This is the left leg of a standing show figure: a fixed strut between ankle and hip, hidden by covers. Its lower end stands on the level top of a steel post, 38 mm in diameter with a 28 mm bore; take the centre of that top as the datum. Its upper end meets the underside of a level 10 mm steel plate, 727 mm higher and 202 mm nearer the body's middle. The covers grip it between 185 and 706 mm along its length, and at the ankle they leave an oval way, 44 mm across at its narrowest. In the worst case the upper end takes 40 N and 21 N m from front to back, with 100 N of weight. It works indoors, and 20 are needed a year.

The two ends set a centre length of √(727² + 202²) = 754.5 mm and a lean of 15.5°. Both joints are level, so a tube sawn with two parallel mitres fits without further machining, and mild steel welds to post and plate.

I take 32 × 4 mm. At the ankle it bends by 40 × 0.727 + 21 = 50 N m from front to back, and by at most 100 × 0.202 = 20 N m sideways, together 54 N m. With a section modulus of 2,200 mm³ that is 25 MPa, far below the 235 MPa yield. Under the same push the hip moves about 1.6 mm and tilts by 0.2°. The top of the head, 0.83 m above it, then moves about 5 mm, so in the worst case the figure sways slightly.

The mitred end is 33.2 mm long on the 38 mm post, which leaves a ledge of at least 2.4 mm for the weld all round. In the 44 mm way the tube keeps at least 6 mm on every side. Paint protects it indoors.

The part in FreeCAD (millimetres):

```python
"""Left leg tube. The origin is the centre of the post's top, but z runs up the tube, which leans 15.5° toward -x when it stands."""

import math
import FreeCAD as App
import Part
from FreeCAD import Vector

FAR = 400  # to each side, beyond the leaning tube
ANKLE_X, ANKLE_Z = {-1: -137, 1: 270}, 138
HIP_X, HIP_Z = {-1: -78, 1: 68}, 865  # where the tubes meet the hip plate
TUBE_D, TUBE_WALL = 32, 4
SPLAY = {s: math.degrees(math.atan2(HIP_X[s] - ANKLE_X[s], HIP_Z - ANKLE_Z)) for s in (-1, 1)}


def tube_length(side):
    return math.hypot(HIP_X[side] - ANKLE_X[side], HIP_Z - ANKLE_Z)


side = 1

length = tube_length(side) + 2 * TUBE_D
base = Vector(0, 0, -TUBE_D)
tube = Part.makeCylinder(TUBE_D / 2, length, base)
tube = tube.cut(Part.makeCylinder(TUBE_D / 2 - TUBE_WALL, length, base))

zone = Part.makeBox(2 * FAR, 2 * FAR, HIP_Z - ANKLE_Z, Vector(-FAR, -FAR, 0))
zone.rotate(Vector(0, 0, 0), Vector(0, 1, 0), -SPLAY[side])
tube = tube.common(zone)  # level mitres

result = tube
Part.show(result)
```
